- Job: hold the bearings of a slowly turning sample carrier upright on a steel base plate, and carry a gear plate on top.
- Datum: top of the base plate, on the turning axis.
- Bearings: two 6004 (42 outside, 12 wide), from 12.24 to 24.24 and from 48.24 to 60.24, with a 24 mm spacer between their outer rings.
- Gear plate: underside at 57.24; it centres on the upper bearing with a recess 42 mm across and 3 mm deep. Its four 4.5 mm holes lie on a 26 mm radius, at 45° and every 90°.
- Base plate: four M5 threads on a 37 mm radius at the same angles; a 4 mm dowel and a diamond pin on that radius at 0° and 180°.
- A 32 mm locknut turns just below the lower bearing.
- Load: 10.5 N m of tilt from a hand on the carrier, in any direction.
- Indoors, 300 a year.

The tilt puts 10,500 / 36 = 292 N on each bearing, so alignment matters more than strength. I turn the hub from 6061 aluminium and bore both bearing seats in one chucking, as a single 42 mm bore.

That bore is 44.6 mm deep, while bearings and spacer stack to 48. The upper bearing therefore stands 3.4 mm proud and centres the gear plate, which also clamps the stack. The plate's recess is 3 mm deep, and each 6004 may be up to 0.12 mm narrower than 12, so under a plate that sat on the hub the stack could lie 0.24 mm loose. The hub's top therefore stays 0.4 mm below the plate's place, at 56.84; the plate bears on the outer ring alone, with 0.16 to 0.4 mm of air above the hub. Below, the bore steps to 36 mm: a 3 mm ledge carries the lower outer ring, and the locknut has 2 mm of room all round.

The body is 62 mm across. Its wall of 10 mm leaves 3 mm on either side of the M4 threads for the gear plate. The foot is an 88 mm flange, 6 mm thick, with clearance holes for M5. The tilt loads a screw most when it points straight over it: about 10,500 / (2 × 37) = 142 N, which is little for an M5. Two reamed holes of 4.03 mm slide over the pins.

The part in build123d (millimetres):

```python
"""Hub."""

import math
from collections import namedtuple
from build123d import *

UP = (0, 0, 1)
DOWN = (0, 0, -1)
PITCH = {1.6: 0.35, 2: 0.4, 2.5: 0.45, 3: 0.5, 4: 0.7, 5: 0.8, 6: 1, 8: 1.25}  # ISO 261 coarse threads
CLEAR = {1.6: 1.8, 2: 2.4, 3: 3.4, 4: 4.5, 5: 5.5, 6: 6.6}  # ISO 273 clearance holes
LEAD_IN, EDGE = 0.5, 0.3
DOWEL_SLIP = 4.03
Bore = namedtuple("Bore", "kind d depth way at through sink head pitch flat")


def bores(kind, d, depth, way, points, through=False, sink=0, head=None, pitch=None, flat=False):
    """Like holes that start at the points: drilled, tapped or reamed; head is a counterbore's diameter and depth."""
    return [Bore(kind, d, depth, way, at, through, sink, head, (pitch or PITCH[d]) if kind == "tap" else 0, flat) for at in points]


def polar(radius, angle):
    return radius * math.cos(math.radians(angle)), radius * math.sin(math.radians(angle))


def circle_of(radius, angles, z):
    return [(*polar(radius, a), z) for a in angles]


FOOT_H, CHASSIS_T = 10, 4.76
DECK = FOOT_H + CHASSIS_T
BEARING_LOW = 27
BEARING_D = 42
GEAR_PLATE_Z = 72
CLAMP_GAP = 0.4  # air between hub and gear plate, so that the plate clamps the bearings even at their least width
HUB_H, HUB_FLANGE, HUB_FOOT_R, HUB_TOP_R, HUB_ANGLES = GEAR_PLATE_Z - CLAMP_GAP - DECK, 6, 37, 26, (45, 135, 225, 315)
HUB = [(36, 0, EDGE), (88, 0, EDGE), (88, HUB_FLANGE, EDGE), (62, HUB_FLANGE, -1), (62, HUB_H, EDGE), (BEARING_D, HUB_H, LEAD_IN),
       (BEARING_D, BEARING_LOW - DECK), (36, BEARING_LOW - DECK)]
HUB_DOWELS = (0, 180)
HUB_HOLES = (bores("drill", CLEAR[5], HUB_FLANGE, DOWN, circle_of(HUB_FOOT_R, HUB_ANGLES, HUB_FLANGE), through=True) + bores("tap", 4, 10, DOWN, circle_of(HUB_TOP_R, HUB_ANGLES, HUB_H))
             + bores("ream", DOWEL_SLIP, HUB_FLANGE, UP, circle_of(HUB_FOOT_R, HUB_DOWELS, 0), through=True))
CUT = Mode.SUBTRACT
TOP = Plane.XY
FACE = Plane.XZ


def outline(points, radius=0, plane=TOP):
    """A polygon; a point's third number breaks that corner: a chamfer, or a radius if negative."""
    spots = [Vector(*p[:2]) for p in points]
    runs = []
    for before, here, after, p in zip(spots[-1:] + spots, spots, spots[1:] + spots[:1], points):
        size = p[2] if len(p) > 2 else -radius
        a, b = (before - here).normalized(), (after - here).normalized()
        half = math.acos(max(-1, min(1, a.dot(b)))) / 2
        reach = size if size >= 0 else -size / math.tan(half)
        crown = here + (a + b).normalized() * (-size / math.sin(half) + size) if size < 0 else None
        runs.append((here + a * reach, crown, here + b * reach))
    edges = []
    for (start, crown, end), (following, _, _) in zip(runs, runs[1:] + runs[:1]):
        if (end - start).length > 1e-6:
            edges.append(Edge.make_line(start, end) if crown is None else Edge.make_three_point_arc(start, crown, end))
        if (following - end).length > 1e-6:
            edges.append(Edge.make_line(end, following))
    face = Face(Wire(edges))
    return plane * (face if face.normal_at().Z > 0 else -face)


def half_section(profile):
    """The section of a round piece from its diameters and heights."""
    return outline([(p[0] / 2, *p[1:]) for p in profile], plane=FACE)


def drill(holes):
    """Threads at their major diameter; a blind hole ends in the drill's point, three pitches below a thread, and a flat floor lies two below."""
    for h in holes:
        core = h.d - h.pitch if h.kind == "tap" else h.d
        deep = h.depth + (2 if h.flat else 3) * h.pitch
        mouth = [(0, -1), (h.d, -1)]
        if h.sink:
            mouth = [(0, -1), (h.sink, -1), (h.sink, 0), (h.d, (h.sink - h.d) / 2)]
        if h.head:
            mouth = [(0, -1), (h.head[0], -1), h.head, (h.d, h.head[1])]
        step = [(core, h.depth), (core, deep)] if h.kind == "tap" else []
        end = [(h.d, h.depth), (0, h.depth)] if h.through else [(h.d, h.depth), *step, (0, deep if h.flat else deep + 0.3 * core)]
        add(Plane(origin=h.at, z_dir=h.way) * Solid.revolve(half_section(mouth + end), 360, Axis.Z), mode=CUT)


profile = HUB
holes = HUB_HOLES

with BuildPart() as piece:
    revolve(half_section(profile), Axis.Z)
    drill(holes)

result = piece.part
```
